For the drawer of a spice mill we need the side and rear walls. A 1 mm brass floor sheet and a 1 mm brass front plate, 40.5 by 22.5 mm, join them. The front plate leans back 3°.

Take the lower front edge of these walls, at the back of the front plate, as zero. The drawer slides on a flat metal floor between porcelain runners 31.5 mm apart, and the fired ware is rough in size. It enters through a window whose top edge is 19.8 mm above that floor. Behind there is 53 mm of depth. A 25 mm tube drops grounds in from 21.6 mm above the floor, with its centre 29.4 mm back. A leaf spring sits on each side.

A full load is 25.7 ml, level. Grounds must not sift out or pack into corners. Food contact, so no lead. At 1,000 a year there is no money for a press tool.

Without a press tool, a drawn box is out. One strip of C260 brass, 0.5 mm thick, is laser-cut and bent round the floor sheet, so the only joints are at the floor and front, where solder closes them.

It is 30 mm wide, which leaves 0.75 mm a side between the runners, and 19 mm high, about 0.8 mm under the window's edge. The length is 52 mm, 1 mm short of the room behind. Inside, 29 × 51 × 18 mm less the corners gives about 26.4 ml, slightly more than the load.

The rear corners have a 5 mm radius. They lead the drawer in between the runners, and grounds brush out of them easily. At the front the strip's ends turn in by 4.5 mm and lean 3°, so they lie flat on the front plate and give the solder some area. The middle 21 mm is left open, and the plate closes it.

CAD program (FreeCAD, mm):

```python
"""Tray. One strip, bent round the floor; its ends turn in and lap on the drawer front. The round corners lead it in."""

from math import radians, tan

import FreeCAD as App
import Part
from FreeCAD import Vector

LEAN = 3  # of the front plate, degrees
TRAY_W = 30
TRAY_L = 52
TRAY_H = 19
TRAY_T = 0.5
TRAY_R = 5
TRAY_LAP = 4.5


def tray_form(inset=0):
    """The solid inside the tray's outer face, or so far within it; its front leans with the front plate."""
    x = inset - TRAY_W / 2
    profile = Part.makePolygon([
        Vector(x, inset, 0),
        Vector(x, TRAY_L - inset, 0),
        Vector(x, TRAY_L - inset, TRAY_H),
        Vector(x, inset + TRAY_H * tan(radians(LEAN)), TRAY_H),
        Vector(x, inset, 0),
    ])
    form = Part.Face(profile).extrude(Vector(TRAY_W - 2 * inset, 0, 0))

    uprights = [e for e in form.Edges if e.BoundBox.ZLength > TRAY_H / 2]
    front = [e for e in uprights if e.CenterOfMass.y < TRAY_L / 2]
    form = form.makeFillet(2 * TRAY_T - inset, front)

    uprights = [e for e in form.Edges if e.BoundBox.ZLength > TRAY_H / 2]
    back = [e for e in uprights if e.CenterOfMass.y > TRAY_L / 2]
    return form.makeFillet(TRAY_R - inset, back)


opening = Part.makeBox(TRAY_W - 2 * TRAY_LAP, TRAY_L, TRAY_H, Vector(TRAY_LAP - TRAY_W / 2, -TRAY_L / 2, 0))
tray = tray_form().cut(tray_form(TRAY_T)).cut(opening)

result = tray
Part.show(result)
```
